Four fingers of a prosthetic hand each turn on one of these, and I want a single pin for all four places.

Between two aluminium brackets is a gap of 11 mm, filled by the finger's bronze bush, 10.8 long with a 3.03 mm bore. The bracket holes are 3.02.

- Outer fingers: the bracket on the entry side is 6.5 thick, the far one 9.
- Inner fingers: both are 9 thick, but the far one is shared with the pin from the other side, so only 4.5 of it is free.

An M3 set screw in a bracket presses on the pin. Nothing may stand out of the hand's side.

A clinic must be able to draw the pin from its outer end, with the brackets in place. An inner finger's pin leaves through a 3.2 mm hole in the outer bracket, once the outer finger is off. The M3 set screw for that finger's second pin crosses this hole. Load: 470 N across the pin, spread over the bush. The finger swings 85°, in grease, with some sweat. 400 a year.

Length comes first. 24 mm gives 6.5 + 11 + 6.5 at the outer fingers. At the inner ones it gives 8.5 + 11 + 4.5, with the end 0.5 mm below the bracket's face. One pin fits all.

The diameter is 3 mm, for 0.03 play in the bush and 0.02 in the brackets. 470 N spread over the gap bends it with 470 x 11 / 8 = 646 N mm, which is about 245 MPa. The set screw and the swinging bush ask for a hard surface as well, so it is stainless 420: turned, hardened to 50 HRC and ground.

A flush pin offers no grip, so its outer end is tapped M1.6, 2.5 mm deep. A small screw goes in and draws it. At an inner finger, the set screw that crosses the outer bracket's hole must be taken out first, as it stands 0.7 mm in the pin's way. The pin's tapped hole ends 3.5 mm in, still inside the bracket, so the bent length is solid. Chamfers of 0.25 at both ends lead it through the bush.

The part in OpenSCAD (millimetres):

```openscad
// Knuckle pin. Origin on its outer end, which is tapped for pulling.

$fn = 96;

JOINT_PIN = 3;
BUSH_CHAMFER = 0.25;
PIN_L = 24;
PULL_THREAD = 1.6;
PULL_TAP = 2.5;
PITCHES = [[1.6, 0.35], [2, 0.4], [2.5, 0.45], [3, 0.5]];  // ISO metric coarse

// Depth of the core hole under a thread.
function drilled(d, depth) = round(10 * (depth + 1.7 * lookup(d, PITCHES))) / 10;

// A solid of revolution about z, from [diameter, z] points.
module turned(profile) {
    rotate_extrude()
        polygon([for (p = profile) [p[0] / 2, p[1]]]);
}

// A blind tapped hole with its core hole and the drill's point.
module tapped(d, depth) {
    core = d - lookup(d, PITCHES);
    deep = drilled(d, depth);
    turned([
        [0, -1], [d, -1], [d, depth], [core, depth],
        [core, deep], [0, deep + 0.3 * core]
    ]);
}

difference() {
    turned([
        [0, 0],
        [JOINT_PIN - 2 * BUSH_CHAMFER, 0],
        [JOINT_PIN, BUSH_CHAMFER],
        [JOINT_PIN, PIN_L - BUSH_CHAMFER],
        [JOINT_PIN - 2 * BUSH_CHAMFER, PIN_L],
        [0, PIN_L]
    ]);
    tapped(PULL_THREAD, PULL_TAP);
}
```
